This part is the reference for a pipette's stroke: both its ends are measured from it. From its foot, a sliding stop of Ø16 enters 9 mm and rests on the foot. An M8 × 1.25 volume screw is threaded in it above; a Ø12 ring on the screw's end must be halted at 26.6 mm. Three Ø15 number wheels, 18 mm in all, turn round the screw between a floor at 34 and a lock sleeve at 52.2, which has two Ø1.55 holes 8.6 either side. They are read from the front against a mark; their carry pinions start at 35.1 on a Ø1.5 axle, 9.8 behind, whose end lies at 31.5. The housing's bore grows from Ø19.7 to Ø20.8, with an 8 mm slot behind from 30 up. Springs press up with 17 N, and damp air must not change the stroke. 50,000 a year.

Stroke is volume here, so the material must be stiff and take up little water: PBT with 30% glass, moulded.

Below is a plain tube, Ø16.4 inside at the foot with walls of 1.5 to 2.2 mm, in which the stop slides with 0.2 mm a side. A 2 mm deck closes it at 34 mm and is the wheels' floor. A Ø12 boss hangs from the deck to 26.6 mm. Its end halts the ring, and it brings the screw's thread to 6.8 mm of length.

Two posts, one each side of the wheels with 0.2 mm of room, rise to 52.2 mm. They fix the wheels' end play at 0.2 mm and leave the front open for reading. Pegs of Ø1.4 on top locate the sleeve. A lug behind, 7.85 mm wide, fits the housing's slot and takes the setting torque. It also gives depth to the axle's hole. A small wedge in front is the pointer.

The part in CadQuery (millimetres):

```python
"""Cylinder."""

import math

import cadquery as cq

DRAFT = 0.01  # slope of long moulded walls
PLAY = 0.15  # a side, between mouldings
SCREW_D = 8
OVERRUN = 0.6
FLOOR_Z = 121
ROOM_R = 9.7
SLOT_Z, SLOT_W = 168, 8
SCREW_Z = 162
RING_T = 2
CYLINDER_Z, CYLINDER_BORE, DECK_Z, DECK_T, BOSS_D, BOSS_Z = 138, 16.4, 172, 2, 12, SCREW_Z + RING_T + OVERRUN
POST_R, POST_W, PEG_X, PEG_D, PEG_L = 7.7, 11, 8.6, 1.4, 3
MODULE = 0.7
WHEEL_TEETH = 20
PINION_TEETH = 8
END_PLAY, LEVEL_GAP = 0.05, 0.5  # wheels and pinions float against each other by less than the gap between teeth and drums
WHEEL_Z, WHEEL_H = DECK_Z + END_PLAY, 6
WHEEL_PITCH = WHEEL_H + END_PLAY
DRUM_FROM = 1.5
GATE_WELL_R, GATE_WELL_H = 5.3, 0.6  # a recess in the deck and in each wheel's top, in which the gate vestige of the wheel above runs
POINTER_W = 2
POINTER_H = 1.1
AXLE_Y = -MODULE * (WHEEL_TEETH + PINION_TEETH) / 2
AXLE_D = 1.5
AXLE_Z = 169.5
HUB_D, PINION_Z = 3.4, WHEEL_Z + END_PLAY + DRUM_FROM - LEVEL_GAP
SLEEVE_Z = WHEEL_Z + 3 * WHEEL_PITCH


def room_r(z):
    """Radius of the housing's bore, at a height on the housing's own scale, where this part's foot is at CYLINDER_Z."""
    return ROOM_R + DRAFT * (z - FLOOR_Z)


deck, top, boss = DECK_Z - CYLINDER_Z, SLEEVE_Z - CYLINDER_Z, BOSS_Z - CYLINDER_Z
outside, ceiling, lug = room_r(DECK_Z) - PLAY, deck - DECK_T, SLOT_Z + PLAY - CYLINDER_Z

# two posts beside the counter
posts = (
    cq.Workplane("XZ")
    .polyline([(POST_R, deck), (outside, deck), (outside - 0.2, top), (POST_R + 0.2, top)])
    .close()
    .revolve(360, (0, 0, 0), (0, 1, 0))
    .intersect(cq.Workplane("XY", origin=(0, 0, deck)).rect(3 * outside, POST_W).extrude(top - deck, taper=2))
)
body = (
    cq.Workplane("XZ")
    .polyline([
        (CYLINDER_BORE / 2, 0), (room_r(CYLINDER_Z) - PLAY, 0), (outside, deck), (SCREW_D / 2, deck), (SCREW_D / 2, boss), (BOSS_D / 2 - 0.1, boss),
        (BOSS_D / 2, ceiling), (CYLINDER_BORE / 2 - DRAFT * ceiling, ceiling),
    ])
    .close()
    .revolve(360, (0, 0, 0), (0, 1, 0))
)
gate_well = cq.Workplane("XY", origin=(0, 0, deck - GATE_WELL_H)).circle(GATE_WELL_R).extrude(GATE_WELL_H)
pegs = cq.Workplane("XY", origin=(0, 0, top)).pushPoints([(PEG_X, 0), (-PEG_X, 0)]).circle(PEG_D / 2).extrude(PEG_L)

# lug that keys it in the housing
key = (
    cq.Workplane("XY", origin=(0, AXLE_Y - 0.5, deck))
    .placeSketch(cq.Sketch().rect(SLOT_W - PLAY, 3.6).vertices().fillet(0.5))
    .extrude(lug - deck, taper=0.6)
)
hub = cq.Workplane("XY", origin=(0, AXLE_Y, deck)).circle(HUB_D / 2).extrude(PINION_Z - DECK_Z - END_PLAY)
axle_hole = cq.Workplane("XY", origin=(0, AXLE_Y, AXLE_Z - CYLINDER_Z)).circle(AXLE_D / 2 + 0.02).extrude(5)

# pointer for the ticks
tip_w = POINTER_W - 2 * POINTER_H / math.tan(math.radians(52))
pointer = (
    cq.Workplane("XZ", origin=(0, POST_R, deck))
    .polyline([(-POINTER_W / 2, 0), (POINTER_W / 2, 0), (tip_w / 2, POINTER_H), (-tip_w / 2, POINTER_H)])
    .close()
    .extrude(-1.2)
)

result = (
    body.union(posts)
    .cut(gate_well)
    .union(pegs)
    .union(key)
    .union(hub)
    .cut(axle_hole)
    .union(pointer)
)
```
